A 75 g action camera rides on a small plate above a hexacopter's deck. Four of these mounts are all that joins the two, and they should keep the rotors' vibration out of the picture.

- Both plates are 1.5 mm thick, with 6.5 mm holes in line, and their facing sides are 15 mm apart.
- The camera plate may move about 2 mm and 4° each way, and must then return.
- In a 5 g landing each mount takes about 1 N.
- Fitted by hand, without glue or hardware, and it must stay in place.
- Outdoors, up to 40 °C.
- At least 14 mm is free across each mount between the plates, but for a screw head on the deck beside each front one: 5.7 mm across and 1.65 mm high, its middle 8.1 mm from the mount's.
- Under the deck, the front two also hold down the flight camera's upright plate, whose shoulders end 1.1 mm below the deck.

Yearly need: 6,000.

Vibration calls for something soft, and fitting by hand calls for something that stretches. Silicone does both and keeps its softness outdoors. It is moulded round a core, which is stripped out of the cured rubber.

Between the plates the damper is a hollow belly, 12 mm across with a 1.5 mm wall. A thin curved wall bends easily in every direction, where a solid plug of that size would mostly be squeezed. The 3.6 mm bore lets the core out and lets the ends fold through their holes.

Each end is a button. The neck is moulded at 6.9 mm for the 6.5 mm hole, and the groove at 1.25 mm for the 1.5 mm plate, so both grip without play. Outside the plate, a 10 mm flange with a rounded rim holds it in, and inside, a 9 mm shoulder sets the gap. At the front, the damper clears the screw heads by 0.7 mm. The flange is 1.5 mm thick, so the upright plate presses 0.4 mm into it and is held down.

How well it isolates depends on the rubber's hardness, and has to be tested with the camera on.

The model, in build123d:

```python
"""Damper. z = 0 lies midway between the two plates."""

from build123d import *

DAMPER_GAP = 15
DAMPER_NECK_D, DAMPER_GROOVE = 6.9, 1.25  # as moulded: tight in the seat and on the plate
DAMPER_FLANGE_D, DAMPER_FLANGE_T = 10, 1.5
DAMPER_SHOULDER_D, DAMPER_BELLY_D = 9, 12
DAMPER_BORE, DAMPER_WALL = 3.6, 1.5  # hollow belly

shoulder = DAMPER_GAP / 2
neck, end = shoulder + DAMPER_GROOVE, shoulder + DAMPER_GROOVE + DAMPER_FLANGE_T
with BuildPart() as damper:
    with BuildSketch(Plane.XZ) as section:
        with BuildLine():
            ThreePointArc((DAMPER_SHOULDER_D / 2, -shoulder), (DAMPER_BELLY_D / 2, 0), (DAMPER_SHOULDER_D / 2, shoulder))
            ThreePointArc((DAMPER_BORE / 2, DAMPER_WALL - shoulder), (DAMPER_BELLY_D / 2 - DAMPER_WALL, 0), (DAMPER_BORE / 2, shoulder - DAMPER_WALL))
            for way in (1, -1):
                Polyline(*[(d / 2, way * z) for d, z in ((DAMPER_SHOULDER_D, shoulder), (DAMPER_NECK_D, shoulder), (DAMPER_NECK_D, neck), (DAMPER_FLANGE_D, neck),
                                                         (DAMPER_FLANGE_D, end), (DAMPER_BORE, end), (DAMPER_BORE, shoulder - DAMPER_WALL))])
        make_face()
        fillet([v for v in section.vertices() if abs(abs(v.Y) - end) < 1e-6 and v.X > DAMPER_NECK_D / 2], DAMPER_FLANGE_T / 2)
    revolve(axis=Axis.Z)

result = damper.part
```
